A floor trolley carries car parts into a laser cutting cell. Its deck lies on a rectangular frame with two cross members, one 420 mm to each side of the middle. Both are to be the same piece.

Requirements, with positions from the trolley's centre line:
- It fits between two side tubes, 50 mm wide and 70 mm high, whose inner faces are 1,370 mm apart; it is joined to both for good.
- The 12 mm deck lies on its top, level with the side tubes. M6 countersunk screws come down at 270 and 620 mm to each side.
- Under one of the two, a clip holds the drive's 11 mm cable by an M5 screw 378.5 mm to the right, and a 45 x 20 mm bar is welded on at 519 mm.
- Load: 1,200 N, spread over the length.
- 120 a year, indoors, painted with the frame.

The member continues the frame, so I use the side tubes' own size: S235 box section, 50 x 70 x 6 mm, on edge. Its top is then level with theirs by itself. It is sawn square to 1,370 mm and welded in.

The 6 mm wall serves the screws. The deck's M6 screws thread into it with six turns, so the closed tube needs no nuts. There are four such holes in the top wall and one M5 hole in the bottom wall for the cable clip. Both tubes get the clip's hole, and on one of them it stays empty; that is cheaper than keeping two kinds.

Bending hardly matters. 1,200 N spread over 1,370 mm gives 206 N m at mid-span if the ends turn freely. With a section modulus of 20,000 mm³ that is 10 MPa, and about 0.27 mm of sag.

CAD program (build123d, mm):

```python
"""Trolley cross tube. z runs to the right from the trolley's centre line, and y is up."""

import math
from build123d import *

DECK_W = 1470
DECK_TUBE = (50, 70, 6)
DECK_SCREW_X = (-620, -270, 270, 620)
CLIP_X = 365
CLIP_SCREW = 13.5
MIDDLE = [(0, 0)]
ALONG_Y = Plane.ZX


def corners(w, h, at=(0, 0)):
    return [(at[0] + i * w / 2, at[1] + j * h / 2) for i, j in ((1, 1), (-1, 1), (-1, -1), (1, -1))]


def oblong(w, h, r, at=(0, 0)):
    return [(x, y, r) for x, y in corners(w - 2 * r, h - 2 * r, at)]


def outline(lobes, grow=0):
    """A closed line, anticlockwise, round circles (x, y, r) and along their tangents; a negative r is a hollow."""
    lobes = [(Vector(x, y), r + grow) for x, y, r in lobes]
    normals = []
    for (a, ra), (b, rb) in zip(lobes, lobes[1:] + lobes[:1]):
        way, lean = (b - a).normalized(), (ra - rb) / (b - a).length
        normals.append(way * lean + Vector(way.Y, -way.X) * math.sqrt(1 - lean * lean))
    edges = []
    for k, (c, r) in enumerate(lobes):
        come, go, (d, rd) = normals[k - 1], normals[k], lobes[(k + 1) % len(lobes)]
        edges += [Edge.make_tangent_arc(c + come * r, Vector(-come.Y, come.X), c + go * r), Edge.make_line(c + go * r, d + go * rd)]
    return Face(Wire(edges))


def slab(face, z0, z1, on=Plane.XY, mode=Mode.ADD):
    extrude(on.offset(z0) * face, amount=z1 - z0, dir=on.z_dir, mode=mode)


def rod(d, z0, z1, spots=MIDDLE, on=Plane.XY, mode=Mode.ADD):
    add([(on * Pos(x, y, min(z0, z1))) * Solid.make_cylinder(d / 2, abs(z1 - z0)) for x, y in spots], mode=mode)


def bore(d, z0, z1, spots=MIDDLE, on=Plane.XY):
    rod(d, z0, z1, spots, on, Mode.SUBTRACT)


def box_tube(size, z0, z1):
    w, h, wall = size
    slab(outline(oblong(w, h, 2 * wall)) - outline(oblong(w - 2 * wall, h - 2 * wall, wall)), z0, z1)


CROSS_HALF = DECK_W / 2 - DECK_TUBE[0]

with BuildPart() as tube:
    box_tube(DECK_TUBE, -CROSS_HALF, CROSS_HALF)
    bore(5, -25, -40, [(CLIP_X + CLIP_SCREW, 0)], ALONG_Y)
    bore(6, 25, 40, [(x, 0) for x in DECK_SCREW_X], ALONG_Y)

result = tube.part
```
